A robot backs on to its dock, and two sprung fingers touch its rear to charge it. Design the part that each finger touches.

- Current: 6 A at 48 V, several times a day for years; the surface must stay bright in room air.
- The finger may land 12 mm off to either side and 8 mm up or down.
- The other contact's centre is 84 mm away sideways; keep at least 15 mm between them.
- It lies on a flat plastic panel, 5 mm thick, with 4.5 mm holes 20 mm to either side of its centre, for M4 countersunk screws and nuts. A cable is clamped under one nut.
- Nothing may stand proud of its face that a finger could catch on.
- Quantity: 60 a year.

A flat pad suits a sprung finger, because the finger brings the spring and the pad only has to be large and clean. I cut it by laser from copper, countersink its two holes with a cutter and nickel plate it, so the surface doesn't tarnish.

The pad is 60 × 24 mm. Between the two 9 mm countersinks lie 40 − 9 = 31 mm of plain surface, enough for 12 mm of error each way, and the height allows 12 mm up or down. The neighbouring pad is still 84 − 60 = 24 mm away.

The thickness comes from the screws. An M4 countersunk head is about 2.5 mm deep, so a 3.04 mm sheet sinks it fully and the finger slides over nothing. For 6 A that section is far more than needed.

The screw with the cable under its nut also carries the current through the panel. With a nut alone, only the plastic would keep that joint tight, and plastic creeps under load, so the joint could slacken and heat. So a conical M4 spring washer goes between the cable's ring terminal and the nut: it follows the plastic as it yields, and keeps the screw's head pressed into the pad and the terminal under the nut. A 16 mm screw is long enough for pad, panel, terminal, washer and a 5 mm locknut: 3 + 5 + 1 + 1.3 + 5 = 15.3 mm. Corners are rounded to 4 mm, and tumbling takes the burrs off before plating.

The model, in FreeCAD:

```python
"""Charge contact."""

import FreeCAD as App
import Part
from FreeCAD import Vector

Z = Vector(0, 0, 1)
SIDES = (1, -1)
CLEARANCE = {3: 3.4, 4: 4.5, 5: 5.5, 6: 6.6, 8: 9}
COUNTERSINK = {3: 6.8, 4: 9}


def countersunk(m, wall):
    r = CLEARANCE[m] / 2
    sink = COUNTERSINK[m] / 2
    depth = wall + 0.5
    points = [(0, 0), (sink, 0), (r, r - sink), (r, -depth), (0, -depth), (0, 0)]
    profile = Part.Face(Part.makePolygon([Vector(x, 0, z) for x, z in points]))
    return profile.revolve(Vector(0, 0, 0), Z, 360)


PAD_W = 60
PAD_H = 24
PAD_T = 3.04

pad = Part.makeBox(PAD_W, PAD_H, PAD_T, Vector(-PAD_W / 2, -PAD_H / 2, 0))
corners = [e for e in pad.Edges if e.BoundBox.ZLength > PAD_T / 2]
pad = pad.makeFillet(4, corners)

tool = countersunk(4, PAD_T)
for side in SIDES:
    pad = pad.cut(tool.translated(Vector(side * (PAD_W / 2 - 10), 0, PAD_T)))

result = pad
Part.show(result)
```
